This beam is the top of a trestle and carries one bearing of a turning drum.

- The bearing is a pillow block with a flat foot, 245 x 67 mm, centred on the beam. Two M16 bolts, 190 mm apart along the beam, hold it, with 30 mm washers and nuts underneath that a spanner must reach.
- Two steel channel legs, 100 mm wide, 50 mm deep and 5 mm thick, carry the beam. They lean inward 15° from vertical, with their webs outward. Their upper outer corners are 376 mm apart, level with the bearing's seat.
- The bearing presses down with 1.5 kN.
- Spilt slurry and grit reach the beam.

We build 200 machines a year with two beams each, so 400.

The bearing needs a flat seat wider than its 67 mm foot, with open space below for the nuts. A 100 x 50 x 5 mm channel in S235, web up, gives both: there are 90 mm between the flanges for a 30 mm washer and a spanner.

The beam and the leaning legs meet at 105°. Each is cut at half of that, 37.5° off square, so that the two equal sections match all round the weld. The top is 376 mm long, from corner to corner.

Each bolt brings 750 N at 93 mm from the beam's end. That is 70 N m, or about 11 MPa, so the section is ample. The two 18 mm holes give the M16 bolts 2 mm of play. The beam is sawn, drilled in a jig, welded and painted.

The part in CadQuery (millimetres):

```python
"""Beam."""

from math import cos, radians, sin, tan
import cadquery as cq

CHANNEL = CHANNEL_W, CHANNEL_H, CHANNEL_T = 100, 50, 5  # rolled channel without its root radii
FOOT_X = 322
BEAM_Z = 550
LEG_LEAN = 15
MITRE = (90 - LEG_LEAN) / 2
LEG_L = (BEAM_Z - CHANNEL_H) / cos(radians(LEG_LEAN))
BEAM_L = 2 * (FOOT_X - LEG_L * sin(radians(LEG_LEAN)))
BLOCK_BOLTS = 190
BLOCK_HOLE = 18


def channel(length, start=0, end=0, size=CHANNEL):
    """Channel along z with its back on y = 0 and its ends sawn at these bevels."""
    w, h, t = size
    inside = cq.Workplane("XY", origin=(0, t, 0)).box(w - 2 * t, h, length + h, centered=(True, False, False))
    return (
        cq.Workplane("YZ")
        .polyline([(0, 0), (h, h * tan(radians(start))), (h, length + h * tan(radians(end))), (0, length)])
        .close()
        .extrude(w / 2, both=True)
        .cut(inside)
    )


result = (
    channel(BEAM_L, MITRE, -MITRE)
    .copyWorkplane(cq.Workplane("XZ", origin=(0, 0, BEAM_L / 2)))
    .pushPoints([(0, -BLOCK_BOLTS / 2), (0, BLOCK_BOLTS / 2)])
    .circle(BLOCK_HOLE / 2)
    .cutBlind(-CHANNEL_T)
)
```
